Spray rate on a spray gun is set by two screwed bushings in the rear cap. This part holds one bushing at its setting.

- Bushing thread: M10 × 0.75. From the cap's flat outer face, 10.5 mm of thread stands free, and 7.5 mm when the bushing is screwed fully in.
- The two bushings are 16 mm apart, each with its own lock, and either must turn without disturbing the other.
- Load along the thread: up to 545 N when the bushing stops the piston at 8 bar.
- Loosened and tightened by the user with a common spanner.
- Workshop air with solvent mist, up to 80 °C.
- 800 a year.

The spacing decides the spanner size. A 13 mm hexagon measures 15.0 mm over its corners, so two nuts 16 mm apart pass each other with 1 mm to spare at any angle. A 14 mm hexagon, 16.2 mm over its corners, would catch its neighbour.

The thickness is 5.5 mm. That leaves 2 mm to slacken the nut when the bushing is screwed fully in, and gives about seven turns of the fine thread, plenty for 545 N.

Brass hexagon bar is turned, drilled and tapped in one setting, then nickel plated against the solvent mist. The hexagon's corners are chamfered at 30 degrees on both faces.

The model, in CadQuery:

```python
"""Lock nut."""

from math import cos, radians, tan
import cadquery as cq

M10 = 10
LEAD_IN = 0.4


def hexagon(flats, z0, z1):
    """Outline of a hexagon whose corners are chamfered at 30 degrees."""
    face, corners = flats - 0.2, flats / cos(radians(30))
    rise = (corners - face) / 2 * tan(radians(30))
    return [(face, z0), (corners, z0 + rise), (corners, z1 - rise), (face, z1)]


LOCK_AF, LOCK_L = 13, 5.5
LOCK_NUT = hexagon(LOCK_AF, 0, LOCK_L)

blank = (
    cq.Workplane("XZ")
    .polyline([(0, 0), *((d / 2, z) for d, z in LOCK_NUT), (0, LOCK_L)])
    .close()
    .revolve(360, (0, 0), (0, 1))
)

nut = (
    cq.Workplane("XY")
    .polygon(6, LOCK_AF / cos(radians(30)))
    .extrude(LOCK_L)
    .intersect(blank)
    .faces("<Z")
    .workplane(origin=(0, 0, 0))
    .cskHole(M10, M10 + LEAD_IN, 90)
)

result = nut
```
